- Carries liquid from a branch fitting out to one spray nozzle under a crop drone's motor, and holds that nozzle.
- Coordinates start at the fitting's centre: y outward, z up.
- Fitting: a socket along y for a 14 mm tube, with its mouth at y = 32 and its bottom at y = 12. The tube is glued in.
- Nozzle: hangs vertically at y = 142. Its push-in port takes a 14 mm tube, 12 mm deep, and the tube must end at z = -47.
- Liquid: pesticide or fertiliser at 3.8 bar, about 0.7 l/min.
- The nozzle weighs 31 g. Expect vibration and knocks from crops and handling.
- Needed: 8,000 a year.

Pressure hardly matters here: with a 10 mm bore and 2 mm wall, hoop stress is 0.38 × 10 / (2 × 2) ≈ 1 MPa. The wall is there for knocks, and so that the tube stays round where the nozzle's port grips it.

One tube with one bend replaces a bar, an elbow and two joints that could leak. The bend's radius is 32 mm on the centre line, 2.3 times the diameter. It leaves 47 - 32 = 15 mm of straight tube at the nozzle, enough for the 12 mm port. At the other end 98 mm stays straight, of which 20 mm sits in the socket.

The socket's end is plain. The nozzle's end has an outside chamfer, 1.5 mm long and 0.7 mm deep, because a square end would meet the seal in the push-in port with a sharp edge at the full 14 mm, and can cut it. With the chamfer the tube enters at 14 - 2 × 0.7 = 12.6 mm and spreads the seal gently. That leaves 1.3 mm of wall at the tip, and 12 - 1.5 = 10.5 mm of full diameter in the port. The chamfer is cut while the tube is still straight, so nothing is machined after bending.

6063 is light and is sold as drawn tube in this size. The bend stretches the tube's outside by 7 / 32 = 22%, and in the hard T6 state 6063 breaks at about 10%. So the tube is bought and bent as T4, and aged to T6 afterwards. It is anodised against the chemicals.

CAD program (CadQuery, mm):

```python
"""Spray bar."""

import cadquery as cq

BAR_D = 14
BAR_WALL = 2
BAR_BEND = 32
BAR_REACH = 142
BAR_DROP = 47
TEE_SEAT = 12
BAR_LEAD = (1.5, 0.7)   # length and depth of the chamfer that eases the bar through the nozzle's seal

path = (
    cq.Workplane("YZ")
    .moveTo(TEE_SEAT, 0)
    .lineTo(BAR_REACH - BAR_BEND, 0)
    .tangentArcPoint((BAR_REACH, -BAR_BEND), relative=False)
    .lineTo(BAR_REACH, -BAR_DROP)
)
bar = (
    cq.Workplane("XZ", origin=(0, TEE_SEAT, 0))
    .circle(BAR_D / 2)
    .circle(BAR_D / 2 - BAR_WALL)
    .sweep(path)
)

# the nozzle's end: a ring whose sloping side runs past the chamfer at both ends
length, depth = BAR_LEAD
lead = (
    cq.Workplane("XZ", origin=(0, BAR_REACH, -BAR_DROP))
    .polyline([
        (BAR_D / 2 - 2 * depth, -length),
        (BAR_D / 2 + depth, -length),
        (BAR_D / 2 + depth, 2 * length),
    ])
    .close()
    .revolve(360, (0, 0, 0), (0, 1, 0))
)

result = bar.cut(lead)
```
